The controller of a small four-pole motor must know the rotor's angle, and this board carries the three sensors that read a magnet spinning inside a 10 mm hub. The board lies round that hub in a recess 23 mm across, held by two M1.6 screws at radius 9 mm from the axis, at 30° and 150°. The sensors' timing has to be adjustable by 10 electrical degrees either way with the motor closed. Five wires with 0.5 mm cores leave together on the side at 270°; output is 1,000 boards a year.

The adjustment decides the shape. Four poles make 10 electrical degrees 5 mechanical, so I let the whole board turn about the hub. It is an etched ring of 1 mm FR4, 22.6 mm outside and 10.4 mm inside, with 0.2 mm of play a side to turn freely.

The screw holes are slots 1.8 mm wide with 1.8 mm of travel. At radius 9 that is 5.7° either way, or 11 electrical. They are straight, not curved: over 0.9 mm the arc departs by only 0.045 mm, less than the screw's play.

Five 0.7 mm holes for the wires lie at radius 9.6, 12° apart, so the leads can leave as one bundle on the side away from the screws.

CAD program (FreeCAD, mm):

```python
"""Hall board."""

import math
import FreeCAD as App
import Part
from FreeCAD import Vector

HUB_D = 10
RECESS_D = 23
BOARD_T, BOARD_PLAY = 1, 0.2
BOARD_SCREW_R, BOARD_SCREW_ANGLES = 9, (30, 150)
BOARD_HOLE_D = 1.8
BOARD_TRAVEL = 1.8  # in its slotted holes: sets the timing by 11 electrical degrees either way
WIRE_PAD_R, WIRE_PAD_ANGLE, WIRE_PAD_STEP, WIRE_PAD_HOLE_D = 9.6, 270, 12, 0.7
HALL_LEADS = {"H3": "white", "H2": "green", "GND": "black", "H1": "yellow", "+5V": "red"}
WIRE_PAD_ANGLES = [WIRE_PAD_ANGLE + WIRE_PAD_STEP * (k - (len(HALL_LEADS) - 1) / 2) for k in range(len(HALL_LEADS))]


def polar(r, angle):
    return r * math.cos(math.radians(angle)), r * math.sin(math.radians(angle))


def circle_of(r, angles, z=0):
    return [Vector(*polar(r, a), z) for a in angles]


def screw_slot(angle):
    r, h = BOARD_HOLE_D / 2, BOARD_TRAVEL / 2
    x0, x1 = BOARD_SCREW_R - r, BOARD_SCREW_R + r
    a, b, c, d = Vector(x1, -h, 0), Vector(x1, h, 0), Vector(x0, h, 0), Vector(x0, -h, 0)
    outline = Part.Wire([
        Part.LineSegment(a, b).toShape(),
        Part.Arc(b, Vector(BOARD_SCREW_R, h + r, 0), c).toShape(),
        Part.LineSegment(c, d).toShape(),
        Part.Arc(d, Vector(BOARD_SCREW_R, -h - r, 0), a).toShape(),
    ])
    slot = Part.Face(outline).extrude(Vector(0, 0, BOARD_T))
    return slot.rotated(Vector(0, 0, 0), Vector(0, 0, 1), angle)


board = Part.makeCylinder(RECESS_D / 2 - BOARD_PLAY, BOARD_T)
board = board.cut(Part.makeCylinder(HUB_D / 2 + BOARD_PLAY, BOARD_T))
for angle in BOARD_SCREW_ANGLES:
    board = board.cut(screw_slot(angle))
for p in circle_of(WIRE_PAD_R, WIRE_PAD_ANGLES):
    board = board.cut(Part.makeCylinder(WIRE_PAD_HOLE_D / 2, BOARD_T, p))

result = board
Part.show(result)
```
